At the left end of a benchtop robot's operating console, this part closes the hollow profile and ties it to the machine. With (back, up) in mm from the foot of the profile's lower front face, its skin runs (36, 85), (14, 85), down a 35 degree slope to (−18, 62.6), then (−18, 45), (0, 32.4), (0, 0) and (36, 0), with corners rounded by 8, 8, 12, 6 and 2 mm from the slope's top on; M3 threads wait in the profile at (20, 80.5), (−13, 55) and (5, 4.5), and in a block fixed to the machine at (31, 20) and (31, 65). The outer face must end flush with the machine's side, 8 mm out from the profile's end. Operators see and touch it, and may push on the console with 100 N; 200 a year.

The part is a plate with the console's own outline, milled from 6061. At 200 a year that needs no tool, and the outline and all five holes come from one side in one clamping. It is powder coated.

The outline stands 0.4 mm outside the profile's skin, except at the back where the machine's side follows. A small step looks intended and hides the sawn edge, while a flush joint would show every tolerance of the extrusion.

Three M3 screws hold the cap to the profile and two hold it to the block, so the cap itself is the bracket that carries the console. The 8 mm thickness leaves 4.5 mm under each head and a 3.5 mm deep counterbore, so the 3 mm heads lie 0.5 mm below the surface. Against 100 N this is ample.

The model, in CadQuery:

```python
"""Left end cap. x runs right from the machine's middle, y back, z up; the profile ends at x = -262, and the foot of its lower front face is at y = 0, z = 21."""

import math
import cadquery as cq

BASE_HALF = 270
BASE_FRONT = 36
BASE_TOP = 106
CAP_T = 8
CONSOLE_BOTTOM = 21
NOSE_Y = -18
BROW_Y = 14
SLOPE = 35
CONSOLE_HALF = BASE_HALF - CAP_T
CLEARANCE = {3: 3.4, 4: 4.5, 5: 5.5, 6: 6.6}
COUNTERBORE = {3: 6.2, 4: 7.6, 5: 9.5, 6: 11}
SCREW_GRIP = 4.5

CONSOLE_PORTS, BLOCK_PORTS = ((20, 101.5), (-13, 76), (5, 25.5)), ((31, 41), (31, 86))


def console_outline(inset=0.0):
    """The console seen from its end, this far inside its skin: (y, z, corner radius)."""
    slope = math.radians(SLOPE)
    nose_z = BASE_TOP - (BROW_Y - NOSE_Y) * math.tan(slope)
    chin = inset * math.tan(math.radians(27.5))
    return [
        (BASE_FRONT, BASE_TOP - inset, 0),
        (BROW_Y + inset * math.tan(slope / 2), BASE_TOP - inset, 8 - inset),
        (NOSE_Y + inset, nose_z - inset * math.tan((math.pi / 2 - slope) / 2), 8 - inset),
        (NOSE_Y + inset, 66 + chin, 12 - inset),
        (inset, 53.4 + chin, 6 + inset),
        (inset, CONSOLE_BOTTOM + inset, max(2 - inset, 0.5)),
        (BASE_FRONT, CONSOLE_BOTTOM + inset, 0),
    ]


side = -1

corners = console_outline(-0.4)
cap = (
    cq.Workplane("YZ", origin=(side * CONSOLE_HALF, 0, 0))
    .polyline([(y, z) for y, z, r in corners])
    .close()
    .extrude(side * CAP_T)
)
for y, z, r in corners:
    if r:
        middle = (side * (CONSOLE_HALF + CAP_T / 2), y, z)
        cap = cap.edges(cq.selectors.NearestToPointSelector(middle)).fillet(r)

# Through holes for the cap screws, counterbored from the outer face
cap = (
    cap.copyWorkplane(cq.Workplane("ZY", origin=(side * BASE_HALF, 0, 0)))
    .pushPoints([(z, y) for y, z in CONSOLE_PORTS + BLOCK_PORTS])
    .cboreHole(CLEARANCE[3], COUNTERBORE[3], CAP_T - SCREW_GRIP)
)

result = cap
```
